This plate carries a robot arm's two-fingered claw and the motor that drives it. Datum: midway between the finger pivots, x forward. One finger sits on the motor shaft at y = 8.75 mm; the other is geared to it and pivots at y = -8.75 mm on an M3 screw that turns in the plate, with an 8 mm nut flange running below. The motor hangs underneath. Its gear cover stands up from the body by 4.2 mm: 11.6 mm in diameter round the shaft, with a 5.6 mm round bump centred 5.8 mm further along y. M2 screws hold the motor at y = 0.05 and 28.05 mm. The driven finger's underside runs 4.8 mm above the motor body. The screw that ties it to the motor's horn, 13.5 mm from the shaft, comes out below: its point runs 3.4 mm above the motor body and passes over the motor's far end as the claw opens. Behind, two M3 screws at x = -12.2, y = ±3.6 mm fix the plate to the arm. The load is 20 g held at x = 51 mm. 2,000 a year, indoors.

The gears decide this part: their centres must stay 17.5 mm apart. So the plate locates the motor by its gear cover, in a keyhole with only 0.1 mm of play round the 11.6 mm circle, while the M2 holes are loose at 2.3 mm. The other pivot gets a bore reamed to 3.1 mm.

It is 3 mm acrylic, laser-cut, lying on the motor body and leaving 1.8 mm of air under the driven finger, but only 0.4 mm under its screw's point where that crosses the strip. So neither a thicker sheet nor a longer screw will do.

The outline follows the holes: a body 31 mm across, a 12.4 mm strip along the motor to its far screw, and a nose rounded at R6 that covers the running flange. The body is the same in front as behind, so two 3.3 mm holes in front stay empty.

The thinnest places are 1.65 mm, between keyhole and near M2 hole and behind the rear M3 holes. Bending there is small: 0.2 N on 63 mm is 13 N mm, plus the claw's own weight.

CAD program (CadQuery, mm):

```python
"""Claw plate."""

import cadquery as cq

SHEET = 3
M3_HOLE = 3.3
M2_HOLE = 2.3
PIVOT_BORE = 3.1
PLAY = 0.2  # round the gear cover's bump
SHAFT_OFFSET = 5.3  # from the middle of the body
EAR_PITCH = 28
COVER_D = 11.6
BUMP_D, BUMP_X = 5.6, 5.8  # over the gear pin
LUG_X, LUG_Y, LUG_R = 15.5, 6, 1.5
MOUNT_X, MOUNT_PITCH = 12.2, 7.2
STRIP_W, STRIP_FROM, STRIP_TO = 12.4, 17, 32.5
NOSE_Y, NOSE_R = -13.8, 6
COVER_PLAY = 0.1  # on each side of the servo's gear cover, which sets the gears' centres
MODULE = 0.7
TEETH = 25
PIVOT_PITCH = MODULE * TEETH
CLAW_SHAFT = PIVOT_PITCH / 2  # the claw servo, on the claw plate
IDLE_PIVOT = -PIVOT_PITCH / 2
EARS = [(0, CLAW_SHAFT + SHAFT_OFFSET + side * EAR_PITCH / 2) for side in (-1, 1)]

half = [(LUG_X, -LUG_Y), (LUG_X, LUG_Y), (STRIP_W / 2, STRIP_FROM), (STRIP_W / 2, STRIP_TO)]
plate = (
    cq.Workplane("XY")
    .polyline([(0, NOSE_Y), *half, *[(-x, y) for x, y in reversed(half)]])
    .close()
    .extrude(SHEET)
    .edges("|Z and (not <Y)")
    .fillet(LUG_R)
    .edges("|Z and <Y")
    .fillet(NOSE_R)
)
plate = (
    plate.faces(">Z")
    .workplane(origin=(0, 0, 0))
    .rarray(2 * MOUNT_X, MOUNT_PITCH, 2, 2)  # the front pair stays empty
    .hole(M3_HOLE)
    .pushPoints([(0, IDLE_PIVOT)])
    .hole(PIVOT_BORE)
    .pushPoints([(0, CLAW_SHAFT)])
    .hole(COVER_D + 2 * COVER_PLAY)
    .pushPoints([(0, CLAW_SHAFT + BUMP_X)])
    .hole(BUMP_D + 2 * PLAY)
    .pushPoints(EARS)
    .hole(M2_HOLE)
)

result = plate
```
